A hydraulic gear motor drives a vibrating shaft through a short toothed coupling, and this part joins the motor to the shaft's iron cover. Both axes must line up. Origin: shaft axis at the cover's end face; Y up, mm.

The cover offers a Ø92 face, a Ø52 bore, and four M8 threads 20 deep on a radius of 37, at 0, 90, 180 and 270°. The motor has a Ø36.5 pilot 5 long, and a foot with four holes for M8 at X ±35.75, Y 32.5 and −63.5. It is 87 long. A drum web turns 106 from the cover's face. Another motor's body lies over the shaft, its underside at Y 50.

Peak torque is 19 N m. The motor weighs 2.8 kg and is shaken at 92 m/s², so it pulls with 260 N. Allow for grease and mud; 800 are needed each year.

Length is scarce: 106 less the 87 of the motor leaves 19 for this part and a running gap. A 12.7 mm plate leaves 6.4 to the drum web.

It is milled from S355. A spigot of 51.95 × 3 enters the cover's 52 bore, and a 36.5 bore takes the motor's pilot. Both are cut in one set-up, so the two shafts line up.

The screws into the cover lie under the motor's foot. Their heads are 8 high, so they sink into counterbores of 14 × 8.5, which leave 4.2 mm under each head. The four motor holes are tapped M8 through the full plate. The load is light: 19 N m on a radius of 37 is about 130 N a screw. The shaken motor's 260 N adds 65 N, and 27 N more because its middle lies 15.5 below the shaft: about 220 N sideways. That middle also lies 56 from the cover's face, so the motor tilts the plate with 14.6 N m, which pulls on a screw with less than 200 N. A tightened M8 clamps with some 15 kN, so the joint holds.

The outline, 92 × 120, is centred 14 below the shaft, close to the middle of the motor's holes at 15.5. Its top edge at Y 46 stays 4 under the other motor.

CAD program (CadQuery, mm):

```python
"""Motor flange."""

import cadquery as cq

T13 = 12.7
CLEAR = {3: 3.4, 4: 4.5, 5: 5.5, 6: 6.6, 8: 9, 10: 11, 12: 13.5, 14: 15.5, 16: 17.5, 20: 21}  # ISO 273
LANTERN_BOLT_R = 37
LANTERN_ANGLES = (0, 90, 180, 270)
GEAR_MOTOR_PILOT, GEAR_MOTOR_HOLES = 36.5, [(x, y) for x in (-35.75, 35.75) for y in (32.5, -63.5)]  # European group 2 flange

FLANGE_SIZE, FLANGE_MIDDLE, FLANGE_SPIGOT, FLANGE_COUNTERBORE = (92, 120), -14, (51.95, 3), (14, 8.5)

flange = (
    cq.Workplane("XY")
    .center(0, FLANGE_MIDDLE)
    .rect(*FLANGE_SIZE)
    .extrude(T13)
    .edges("|Z")
    .fillet(10)
    .faces("<Z")
    .workplane(origin=(0, 0, 0))
    .circle(FLANGE_SPIGOT[0] / 2)
    .extrude(FLANGE_SPIGOT[1])
    .faces(">Z")
    .workplane(origin=(0, 0, T13))
    .hole(GEAR_MOTOR_PILOT)
    .faces(">Z")
    .workplane(origin=(0, 0, T13))
    .pushPoints(GEAR_MOTOR_HOLES)
    .hole(8)
    .faces(">Z")
    .workplane(origin=(0, 0, T13))
    .polarArray(LANTERN_BOLT_R, LANTERN_ANGLES[0], 360, len(LANTERN_ANGLES))
    .cboreHole(CLEAR[8], *FLANGE_COUNTERBORE)
)

result = flange
```
